A small optical instrument's channel-shaped housing needs a lid that keeps out dust and light and shows no screws on top. Measured from the centre of the joint face, the two walls are 65.8 mm long, 1 mm thick at the top and 12.8 mm apart over their outsides; a 1 mm end plate stands against each end, at ±32.9 mm, and its M1.6 screw enters the lid's own structure by 3 mm, on the centreline and 2.9 mm below the joint. A 4 mm screw head inside, 23.4 mm right of centre and 1.2 mm behind the centreline, rises 0.1 mm above the joint, and the space below the joint must stay free within 29 mm of centre, apart from the top 1 mm along the walls. The lid takes a 50 N knock on either end, and 10,000 are made a year.

The lid is die-cast in zinc, parted at its joint face, then tapped in a jig and painted. It is a 1.8 mm plate, bevelled by 1.4 mm along its long edges. It overhangs the walls by 0.3 mm and the ends by 1.1 mm, so that the end plates tuck under it.

A lug at each end, 3.2 mm long, 3.6 mm wide and 4.6 mm deep, takes the end plate's screw, so no hole breaks the top. The lugs' end faces have no draft, and the plates clamp flat on them.

Ribs 0.7 mm high run just inside the walls with 0.2 mm of room. They locate the lid and block the straight way through the seam. Between the lugs the plate is hollowed by 0.8 mm. That evens the casting at 1 mm and clears the screw head, which would otherwise touch. A knock on the end passes straight into the walls.

The model, in CadQuery:

```python
"""Cover. Built upside down, on its joint face."""

import cadquery as cq

LENGTH, DEPTH, WALL_H = 68, 12.8, 11.2
SLAB_T, BEVEL, LEDGE = 1.8, 1.4, 0.3
WALL_L = 65.8
WALL = 1
DRAFT = 1.5
CAST_R = 0.5
LUG_L, LUG_W, LUG_H = 3.2, 3.6, 4.6
RIB = 0.7  # dust ribs behind the seams
END_SCREW = 1.6
END_SCREW_SPAN = 5.4
GAP = 0.2
RIB_SPAN = DEPTH - 2 * (WALL + GAP)


def cast_block(length, width, height):
    """A block that tapers upward by the draft, with all edges rounded but those it stands on."""
    return (
        cq.Workplane("XY")
        .rect(length, width)
        .extrude(height, taper=DRAFT)
        .edges("not <Z")
        .fillet(CAST_R)
    )


def slab():
    """The cover's bevelled plate, with a lug and a rib at each end for the end plate to seat on."""
    seats = (
        cq.Workplane("XY")
        .pushPoints([(-WALL_L / 2, 0), (WALL_L / 2, 0)])
        .rect(2 * RIB, RIB_SPAN)
        .extrude(RIB, taper=DRAFT)
    )
    lug = cast_block(2 * LUG_L, LUG_W, LUG_H)
    for x in (-WALL_L / 2, WALL_L / 2):
        seats = seats.union(lug.translate((x, 0, 0)))
    # seats without draft, so that the plates clamp flat
    seats = seats.intersect(cq.Workplane("XY").box(WALL_L, DEPTH, WALL_H))
    plate = (
        cq.Workplane("XY", origin=(0, 0, -SLAB_T))
        .box(LENGTH, DEPTH + 2 * LEDGE, SLAB_T, centered=(True, True, False))
        .edges("|X and <Z")
        .chamfer(BEVEL)
    )
    hollow = cast_block(WALL_L - 2 * LUG_L, RIB_SPAN - 2 * RIB, SLAB_T - WALL)
    return plate.union(seats).cut(hollow.rotate((0, 0, 0), (1, 0, 0), 180))


tapped = True

ribs = (
    cq.Workplane("XY")
    .pushPoints([(0, -(RIB_SPAN - RIB) / 2), (0, (RIB_SPAN - RIB) / 2)])
    .rect(WALL_L - RIB, RIB)
    .extrude(RIB, taper=DRAFT)
)
part = slab().union(ribs)
if tapped:
    screw = (
        cq.Workplane("YZ")
        .center(0, (WALL_H - END_SCREW_SPAN) / 2)
        .circle(END_SCREW / 2)
        .extrude(LENGTH, both=True)
    )
    part = part.cut(screw)

result = part
```
